The hand lever of an eyelash curler swings 46° on this pin, which is fitted after its neighbours and never removed. Datum: outer face of the front cheek of the bracket, on the pivot axis; depths run toward the rear. Millimetres.

- Front cheek: 0 to 0.8 deep, hole 2.4.
- Rear cheek: 5.6 to 6.4 deep, hole 1.6.
- Between them turn two lever flats with 2.4 holes and a spring coil of 3.4 bore.
- The lever must stay free, with about 0.1 of play, however hard the pin is fixed.
- Both cheeks are 5 wide round the holes, and nothing may overhang them.
- Load: up to 54 N across the axis, shared by the cheeks.
- 5,000 cycles; tears and alcohol wipes.
- 500,000 a year.

Fixing a plain pin would draw the cheeks together and clamp the lever. The smaller rear hole allows a shoulder instead: a 2.3 mm shank, 5.6 mm long, stops against the inside of the rear cheek, and only a 1.6 mm tail passes through. The setting force goes into that cheek, and the lever keeps its 0.1 mm of play.

The rivet is C10C, a soft steel that heads and sets without cracking. It is cold headed, barrel nickelled and set orbitally, so that the shank does not swell.

The head is 3.4 mm across and 0.8 mm high. The set tail is 2.6 mm across and 0.7 mm high. Both are domed and stay within the 5 mm cheeks.

The tail is the weakest section: 27 N over 2.0 mm² is 13 MPa in shear. The sizes therefore follow from the holes and the bearing, not from strength.

The model, in FreeCAD:

```python
"""Rivet. As set: the shank bears in the front cheek, and its shoulder seats on the rear one, so the lever stays free."""

import math

import FreeCAD as App
import Part
from FreeCAD import Vector

PIVOT_D = 2.4
PLAY = 0.1
BRACKET_T = 0.8
CHEEK_GAP = 4.8
HEAD_D, HEAD_H, HEAD_RIM = 3.4, 0.8, 0.2
STUB_D, SET_D, SET_H = 1.6, 2.6, 0.7  # the rivet's tail in the rear cheek


def dome_mid(r, h):
    """Middle of a dome's arc: its distance from the axis, and its depth below the crown."""
    radius = (r**2 + h**2) / (2 * h)
    angle = math.atan2(h, r)
    return radius * math.sin(angle), radius * (1 - math.cos(angle))


shoulder, back = -BRACKET_T - CHEEK_GAP, -2 * BRACKET_T - CHEEK_GAP
head, shank, stub = HEAD_D / 2, (PIVOT_D - PLAY) / 2, STUB_D / 2
head_x, head_drop = dome_mid(head, HEAD_H - HEAD_RIM)
set_x, set_drop = dome_mid(SET_D / 2, SET_H)

crown = Vector(0, 0, HEAD_H)
tail = Vector(0, 0, back - SET_H)
side = [
    Vector(head, 0, HEAD_RIM),
    Vector(head, 0, 0),
    Vector(shank, 0, 0),
    Vector(shank, 0, shoulder),
    Vector(stub, 0, shoulder),
    Vector(stub, 0, back),
    Vector(SET_D / 2, 0, back),
]

head_arc = Part.Arc(crown, Vector(head_x, 0, HEAD_H - head_drop), side[0]).toShape()
set_arc = Part.Arc(side[-1], Vector(set_x, 0, back - SET_H + set_drop), tail).toShape()
axis = Part.LineSegment(tail, crown).toShape()

profile = Part.Wire([head_arc] + Part.makePolygon(side).Edges + [set_arc, axis])
result = Part.Face(profile).revolve(Vector(0, 0, 0), Vector(0, 0, 1), 360)

Part.show(result)
```
